Inside a robot's wrist a short shaft takes the drive from a bevel gear to a spur gear. Measure along the shaft from the point where its axis crosses the driving shaft's.

- Bevel gear: bore 40 mm, two opposite 8 mm keyways, seated from 44 to 67 mm.
- Taper roller bearing 30 x 55 x 17 from 75 to 92 mm.
- Taper roller bearing 25 x 47 x 15 from 158 to 173 mm, then a 9 mm spacer ring.
- Both outer rings bear on housing shoulders that lie between the bearings, at 92 and 158 mm.
- Spur gear: bore 25 mm, one 8 mm keyway, from 182 to 206 mm. It is a press fit, and no bearing may take the force of fitting it.

Peak torque is 120 N m, reversing, at up to 1,200 rpm, in grease. The bearings' preload has to be set at assembly. We need 200 a year.

Torque reverses at every move, so the shaft is 42CrMo4, turned, with its seats ground. The weakest place is the 25 mm end with its 4 mm deep keyseat. Counted as a plain 21 mm bar, it sees 16 x 120 N m / (π x 21³) = 66 MPa.

Behind the bevel gear's 40 mm seat stands a 48 mm collar; then come 30 mm and 25 mm for the bearings, which go on from the small end. A 37 mm step between collar and first bearing backs the inner ring without reaching the rollers' cage. Between the bearings the shaft is 29.5 mm, so the first ring slides over it freely.

The shaft's own shoulder at 158 mm is ground to suit each assembly, which sets the preload.

An M8 thread in the end takes a stud that draws the spur gear on. The seat ends 0.5 mm inside the gear's face, so that an end washer clamps the gear.

The model, in FreeCAD:

```python
"""Bend cross shaft."""

import math

import FreeCAD as App
import Part
from FreeCAD import Vector

X = Vector(1, 0, 0)
Z = Vector(0, 0, 1)
PITCH = {8: 1.25}
gear_w = 24
gear_bore, gear_seat_l, spacer_l, key_l = 25, gear_w - 0.5, 9, 20
KEY = {8: (7, 4)}  # DIN 6885 width: height, depth in the shaft
mitre_bore, mitre_back, mitre_key = 40, 67, 8
OPPOSITE = (0, 180)
WRIST_ARM = (80, 215, 168)  # inner face, outer face, radius
cartridge_flange_t = 10
bend_cartridge_l, bend_journal_d = 88, 30
CARTRIDGE_Y = WRIST_ARM[1] - 2 * spacer_l - gear_w - cartridge_flange_t
edge = 0.5


def turned(corners):
    """A round piece, from corners (radius, z)."""
    points = [Vector(r, 0, z) for r, z in corners]
    return Part.Face(Part.makePolygon(points + points[:1])).revolve(Vector(), Z, 360)


def stepped(outside):
    """Corners of a turned piece from its lengths (diameter, from, to); an outer corner is chamfered where the diameter steps by more than three chamfers."""
    corners = []
    for k, (d, z0, z1) in enumerate(outside):
        before = outside[k - 1][0] if k > 0 else 0
        after = outside[k + 1][0] if k + 1 < len(outside) else 0
        corners += [(d / 2 - edge, z0), (d / 2, z0 + edge)] if d - before > 3 * edge else [(d / 2, z0)]
        corners += [(d / 2, z1 - edge), (d / 2 - edge, z1)] if d - after > 3 * edge else [(d / 2, z1)]
    return corners + [(0, outside[-1][2]), (0, outside[0][1])]


def keyseat(shaft_d, z, width, length=key_l, turn=0):
    depth = KEY[width][1]
    x, r = shaft_d / 2 - depth, width / 2
    z0, z1 = z - length / 2 + r, z + length / 2 - r
    a, b, c, d = Vector(x, -r, z0), Vector(x, -r, z1), Vector(x, r, z1), Vector(x, r, z0)
    slot = Part.Wire([
        Part.LineSegment(a, b).toShape(),
        Part.Arc(b, Vector(x, 0, z1 + r), c).toShape(),
        Part.LineSegment(c, d).toShape(),
        Part.Arc(d, Vector(x, 0, z0 - r), a).toShape(),
    ])
    return Part.Face(slot).extrude(X * (depth + 1)).rotated(Vector(), Z, turn)


def tap(z, d, depth):
    r, pitch = d / 2, PITCH[d]
    core, drilled = r - pitch / 2, depth + 2 * pitch
    point = math.tan(math.radians(20))
    return turned([(0, z + 0.5), (r, z + 0.5), (r, z - depth), (core, z - depth),
                   (core, z - drilled), (0, z - drilled - point * core)])


GEAR_Y = CARTRIDGE_Y + cartridge_flange_t + spacer_l
mitre_key_z = mitre_back - 11.5

bend_collar_y = CARTRIDGE_Y - bend_cartridge_l
bend_step_y = CARTRIDGE_Y + cartridge_flange_t - 15  # the step is ground to suit: it sets the taper bearings' preload
bend_cross_shaft = turned(stepped([
    (mitre_bore, mitre_back - 23, mitre_back),
    (48, mitre_back, bend_collar_y - 3),
    (37, bend_collar_y - 3, bend_collar_y),
    (bend_journal_d + 0.01, bend_collar_y, bend_collar_y + 17),
    (bend_journal_d - 0.5, bend_collar_y + 17, bend_step_y),
    (gear_bore + 0.01, bend_step_y, GEAR_Y + gear_seat_l),
]))

cuts = [keyseat(mitre_bore, mitre_key_z, mitre_key, turn=turn) for turn in OPPOSITE]
cuts.append(keyseat(gear_bore, GEAR_Y + gear_w / 2, 8))
cuts.append(tap(GEAR_Y + gear_seat_l, 8, 18))

result = bend_cross_shaft.cut(cuts)
Part.show(result)
```
